- Carries one drive wheel of a robotic mower and links it to a gear motor.
- Distances along the axis, outward from the inner bearing's inboard face, in mm.
- Gearbox shaft: 8 across, flat 3 from its axis, ending at -8.7. The gearbox's plate is at -23. A driver can reach in from the side between -23 and -8.
- Bearings 6001 (12 bore) at 0 to 8 and 11 to 19, both pressed on from outboard before the gearbox is there. They need a stop on each side.
- Shaft seal for 12 mm, 21 to 28.
- Wheel hub: 32 to 58.1, bore 12.1 with two flats 9.1 apart. Washer and M8 lock nut outside it, 11 together. Nothing beyond 77.
- Torque 3 N m, peaks of 7. Shock of 256 N across the axis at 54.
- Wet grass. 40,000 a year.

The bearings settle the main diameter at 12 mm, and wet grass asks for stainless. Type 303 turns freely; flats and set-screw holes are milled and drilled afterwards.

Inboard of the bearings the axle grows to a 16 mm collar. It stops the first bearing, gives the press an anvil face and leaves 4 mm of wall round the gearbox shaft for two M4 set screws at -18 and -12, within the driver's reach. The bore is 15 deep with a chamfered mouth, since the shaft enters out of sight. A circlip at 19 holds the bearings.

The shock stresses the axle most at that groove, 11.5 mm across: 256 × 35 = 9 N m, or 60 MPa. Two flats, 9 mm apart, drive the hub at about 26 MPa under 7 N m, and their inner ends form the shoulder against which the nut clamps it. The set screws are the weak link at the peak torque and need a test.

The part in CadQuery (millimetres):

```python
"""Axle. z runs outward along its axis, and the inner bearing's inboard face lies at z = 146."""

import cadquery as cq

SHAFT_D = 8
BEARING = (12, 28, 8)  # 6001
BEARING_X = (146, 157)
CIRCLIP_X = BEARING_X[1] + BEARING[2]
AXLE_START, AXLE_COLLAR, AXLE_FLATS, AXLE_THREAD, AXLE_END, AXLE_AF, SET_SCREWS = 124, 16, 178, 204, 217, 9, (128, 134)


def turned(profile):
    """A body of revolution about z, from (radius, z) corners."""
    return cq.Workplane("XZ").polyline(profile).close().revolve(360, (0, 0), (0, 1))


AXLE_PROFILE = [(AXLE_COLLAR / 2 - 0.5, AXLE_START), (AXLE_COLLAR / 2, AXLE_START + 0.5), (AXLE_COLLAR / 2, BEARING_X[0]), (BEARING[0] / 2, BEARING_X[0]), (BEARING[0] / 2, AXLE_THREAD - 1),
                (BEARING[0] / 2 - 0.6, AXLE_THREAD), (4, AXLE_THREAD), (4, AXLE_END - 0.8), (3.2, AXLE_END)]
AXLE_GROOVES = [(CIRCLIP_X, 1.1, 11.5), (AXLE_THREAD, 2, 6.4)]  # DIN 471 ring, thread relief: start, width, diameter
AXLE_BORE, AXLE_LEAD = 15, 0.5  # for the gearbox's shaft: depth, lead-in

axle = turned([(0, AXLE_START), *AXLE_PROFILE, (0, AXLE_END)])
for z, w, d in AXLE_GROOVES:
    axle = axle.cut(turned([(d / 2, z), (9, z), (9, z + w), (d / 2, z + w)]))

bore = cq.Workplane("XY", origin=(0, 0, AXLE_START)).circle((SHAFT_D + 0.03) / 2).extrude(AXLE_BORE)
lead_in = turned([(0, AXLE_START), (SHAFT_D / 2 + AXLE_LEAD, AXLE_START),
                  (SHAFT_D / 2 - AXLE_LEAD, AXLE_START + 2 * AXLE_LEAD), (0, AXLE_START + 2 * AXLE_LEAD)])
axle = axle.cut(bore).cut(lead_in)

flats = (
    cq.Workplane("XY", origin=(0, 0, AXLE_FLATS))
    .pushPoints([(0, side * (AXLE_AF / 2 + 7) / 2) for side in (1, -1)])
    .rect(14, 7 - AXLE_AF / 2)
    .extrude(AXLE_END - AXLE_FLATS)
)
screws = cq.Workplane("XZ").pushPoints([(0, z) for z in SET_SCREWS]).circle(4 / 2).extrude(-9)  # M4
axle = axle.cut(flats).cut(screws)

result = axle
```
